This shaft feeds a plane's blade by 1.5 mm a turn, through a fixed pivot 12 mm across, tapped M6 × 1, and a driven block 14 mm long, tapped M5 × 0.5 left-hand, whose centre is 20.5 mm ahead of the pivot's. From that position the block must go 2.5 mm back and 7 mm forward with its thread filled. A 15.5 mm finger knob with a 3.5 mm bore, 6.5 mm deep, goes on the rear end and must stay behind the blade's tail, which reaches 29 mm behind the pivot's centre. Torque is up to 0.5 N·m, the workshop is dusty, and 3,000 are needed each year.

The two threads run in opposite hands, so their pitches add up to the 1.5 mm. Distances here are from the pivot's centre.

- The M5 nose runs from 30 to 9 mm ahead. With the block 7 mm forward, it has moved 7 / 3 = 2.3 mm along the shaft, and its front face is at 29.8 mm on the shaft, still on the nose.
- The M6 part runs from 9 mm ahead to 25 mm behind. When the shaft is 1.7 mm back, it still fills the pivot.
- A 4.2 mm neck leads to the knob's seat at 37 mm. With the shaft 4.7 mm forward, the knob is at 32.3 mm, behind the tail.
- The knob is pressed on a knurled spigot 3.51 mm across and 5.5 mm long. At 0.5 N·m the spigot twists with 59 MPa.

I turn it from 42CrMo4, bought hardened and tempered, because it is slender and its threads wear. Both ends and the step are chamfered.

CAD program (CadQuery, mm):

```python
"""Shaft. A right-hand thread in the pivot and a left-hand one in the driven block: a turn feeds the blade by the sum of their pitches.
z runs rearward along the shaft, and the pivot's centre is at z = 108."""

import cadquery as cq

NOSE_D = 5
SHAFT_TIP = 78
SHAFT_STEP = 99
SHAFT_D = 6
SHAFT_NECK = 133
NECK_D = 4.2
DEPTH_KNOB_X = 145
SPIGOT_D, SPIGOT_L, SPIGOT_PRESS = 3.5, 5.5, 0.01  # the spigot is knurled

spigot_r = (SPIGOT_D + SPIGOT_PRESS) / 2
spigot_end = DEPTH_KNOB_X + SPIGOT_L

# half section: radius, z
profile = [
    (0, SHAFT_TIP),
    (NOSE_D / 2 - 0.4, SHAFT_TIP),
    (NOSE_D / 2, SHAFT_TIP + 0.4),
    (NOSE_D / 2, SHAFT_STEP),
    (SHAFT_D / 2, SHAFT_STEP + 0.5),
    (SHAFT_D / 2, SHAFT_NECK),
    (NECK_D / 2, SHAFT_NECK + 2),
    (NECK_D / 2, DEPTH_KNOB_X),
    (spigot_r, DEPTH_KNOB_X),
    (spigot_r, spigot_end - 0.3),
    (spigot_r - 0.3, spigot_end),
    (0, spigot_end),
]

result = cq.Workplane("XZ").polyline(profile).close().revolve(360, (0, 0), (0, 1))
```
